Small rollers on a robot's wheels spin on fixed steel sleeves, with one of these bearings in each end of the roller. The roller's aluminium tube has a 6 mm bore and an 8 mm outside diameter; the sleeve is 4.44 mm in diameter, and its 6.5 mm collar stands 0.65 mm beyond the tube's end. Expect 13 N across the roller, 10 N along it and bursts of 1,500 rpm, greased once at assembly, in 720 pieces a year.

There is 0.78 mm between sleeve and tube, too little for a ball bearing, so this is a plain bush. Brass C360 turns quickly and runs well on greased steel.

The bore is 4.5 mm, 0.06 mm over the sleeve. Pressing the bush into the tube closes the bore by about 0.01 mm, which leaves about 0.05 mm of play. The bush is 5 mm long inside the tube. Even if one bush took all 13 N, the pressure would be about 0.6 MPa. At 1,500 rpm the surface slides at 0.35 m/s, which is light duty.

The outside is 6.03 mm, a press fit in the 6 mm tube, with a 0.3 mm chamfer to start it.

A flange takes the push along the roller, about 0.8 MPa against the collar. It is 0.5 mm thick, so 0.15 mm of the 0.65 mm gap stays free as end play. Its 8 mm diameter matches the tube and gives it the whole end face to rest on. The bore has a lead-in at the flange, where the sleeve enters.

CAD program (build123d, mm):

```python
"""Roller bush."""

from build123d import *

LEAD_IN = 0.3
CORE_BORE = 6
BUSH_RIM_D, BUSH_RIM = 8, 0.5
BUSH_BORE, BUSH_L, BUSH_PRESS = 4.5, 5, 0.03  # greased at assembly
UP = (Align.CENTER, Align.CENTER, Align.MIN)
DOWN = (Align.CENTER, Align.CENTER, Align.MAX)
seat = CORE_BORE
length = BUSH_L
rim_d = BUSH_RIM_D
rim = BUSH_RIM
bore = BUSH_BORE
mouth = BUSH_RIM

with BuildPart() as bush:
    Cylinder((seat + BUSH_PRESS) / 2, length, align=DOWN)
    chamfer(bush.edges().group_by(Axis.Z)[0], LEAD_IN)
    Cylinder(rim_d / 2, rim, align=UP)
    Hole(bore / 2)
    chamfer(bush.edges().filter_by_position(Axis.Z, mouth - 0.01, mouth + 0.01).sort_by(SortBy.RADIUS)[0], LEAD_IN)

result = bush.part
```
